Background: a motor lying across the palm of a prosthetic hand swings the thumb through 90 degrees. Its worm needs a gear on the thumb's shaft.

- Worm: hardened steel, single-start, right-hand, module 0.6, pressure angle 25 degrees, pitch diameter 7 mm, outside 8.2 mm.
- Shaft: 3.96 mm, 8.5 mm from the worm's axis, with a hole for a 1.5 × 7 mm spring pin.
- The gear runs between two bush faces 7.5 mm apart. The worm's axis is 2.05 mm below the upper face, the pin 5.75 mm below it.
- Reduction: 16 to 1.
- Torque: 0.78 N m while a grip tightens.
- Greased at assembly; 300 a year.

A single-start worm and 16 to 1 mean 16 teeth. At module 0.6 the pitch radius is 4.8 mm, so 0.78 N m loads the mesh with 163 N. On so small a wheel, straight teeth would touch the worm only at a point. I throat the wheel and hob it with a cutter of the worm's size, so that the teeth wrap round the worm and bear along a line. Phosphor bronze runs well against the hardened worm.

Pitch radii of 4.8 and 3.5 mm add up to 8.3 mm, but the axes are 8.5 mm apart. The teeth are therefore shifted out by 0.2 mm, a third of the module.

The rim is 4 mm wide. Below it a hub, 7 mm across and 3.4 mm long, takes the cross pin clear of the teeth and is just as wide as the pin is long. Together they are 7.4 mm high, which leaves 0.1 mm of end play between the bushes.

The part in CadQuery (millimetres):

```python
"""Swing gear, drawn upside down: the hub, which hangs below the rim in the hand, points to +Z here. The origin is on the shaft's axis in the middle of the rim, level with the worm's axis."""

import math
import cadquery as cq

SIDES = (1, -1)
LEAD_IN = 0.3
PIN_D = 1.5
MODULE, TEETH, PRESSURE_ANGLE, BACKLASH = 0.6, 16, 25, 0.04
GEAR_W = 4
GEAR_OD = 11.4
THROAT_R = 5
ROOT_ARC_R = 6.3
GEAR_PITCH_R = MODULE * TEETH / 2
WORM_PITCH_D = 7
WORM_LEAD = math.pi * MODULE
MOTOR_Y = 8.5
THROAT_D, HOB_R = 2 * (MOTOR_Y + MODULE) - WORM_PITCH_D, WORM_PITCH_D / 2 + 1.25 * MODULE  # the teeth are shifted out by a third of the module
SWING_SHAFT_D = 4
SWING_HUB_D = 7
SWING_HUB_L = 3.4


def polar(radius, angle):
    return radius * math.cos(math.radians(angle)), radius * math.sin(math.radians(angle))


def flank_point(depth, height, side):
    """What the hob's flank cuts at a depth from its axis and a height off the wheel's middle, in the gap that lies on +X."""
    radius, tangent = math.hypot(depth, height), math.tan(math.radians(PRESSURE_ANGLE))
    along = side * ((WORM_LEAD / 2 + BACKLASH) / 2 - (radius - WORM_PITCH_D / 2) * tangent) + MODULE / 2 * math.atan2(height, depth)
    slope = side * tangent * depth / radius + MODULE / 2 * height / radius ** 2
    touches = (GEAR_PITCH_R - MOTOR_Y + depth) / slope
    angle = math.atan2(touches, MOTOR_Y - depth) + (along - touches) / GEAR_PITCH_R
    return cq.Vector(*polar(math.hypot(MOTOR_Y - depth, touches), math.degrees(angle)), height)


def root_radius(height):
    return MOTOR_Y - HOB_R + ROOT_ARC_R - math.sqrt(ROOT_ARC_R ** 2 - height ** 2)


def toothed_wheel():
    """A throated worm wheel: its teeth wrap the worm and touch it along a line. One stands on +X."""
    sections = []
    for height in (0.27 * GEAR_W * k for k in range(-2, 3)):
        deepest, mouth = math.sqrt(HOB_R ** 2 - height ** 2), MOTOR_Y - THROAT_D / 2
        left, right = ([flank_point(deepest + (mouth - deepest) * k / 4, height, side) for k in range(5)] for side in SIDES)
        middle = (left[0] + right[0]) * 0.5
        root, beyond = (cq.Vector(*polar(r, math.degrees(math.atan2(middle.y, middle.x))), height) for r in (root_radius(height), GEAR_OD / 2 + 1))
        sections.append(cq.Wire.assembleEdges([
            cq.Edge.makeSpline(left[::-1]),
            cq.Edge.makeThreePointArc(left[0], root, right[0]),
            cq.Edge.makeSpline(right),
            cq.Edge.makeThreePointArc(right[-1], beyond, left[-1]),
        ]))
    gap = cq.Workplane(obj=cq.Solid.makeLoft(sections))
    throat = (
        cq.Workplane("XZ")
        .moveTo(THROAT_D / 2 + THROAT_R, 0)
        .circle(THROAT_R)
        .revolve(360, (0, 0, 0), (0, 1, 0))
    )
    wheel = cq.Workplane("XY").circle(GEAR_OD / 2).extrude(GEAR_W / 2, both=True).cut(throat)
    for k in range(TEETH):
        wheel = wheel.cut(gap.rotate((0, 0, 0), (0, 0, 1), 360 * (k + 0.5) / TEETH))
    return wheel


hub = cq.Workplane("XY", origin=(0, 0, GEAR_W / 2)).circle(SWING_HUB_D / 2).extrude(SWING_HUB_L)
pin_hole = (
    cq.Workplane("YZ", origin=(0, 0, (GEAR_W + SWING_HUB_L) / 2))
    .circle(PIN_D / 2)
    .extrude(SWING_HUB_D, both=True)
)

result = (
    toothed_wheel()
    .union(hub)
    .faces(">Z")
    .workplane(origin=(0, 0, 0))
    .cskHole(SWING_SHAFT_D, SWING_SHAFT_D + 2 * LEAD_IN, 90)
    .cut(pin_hole)
)
```
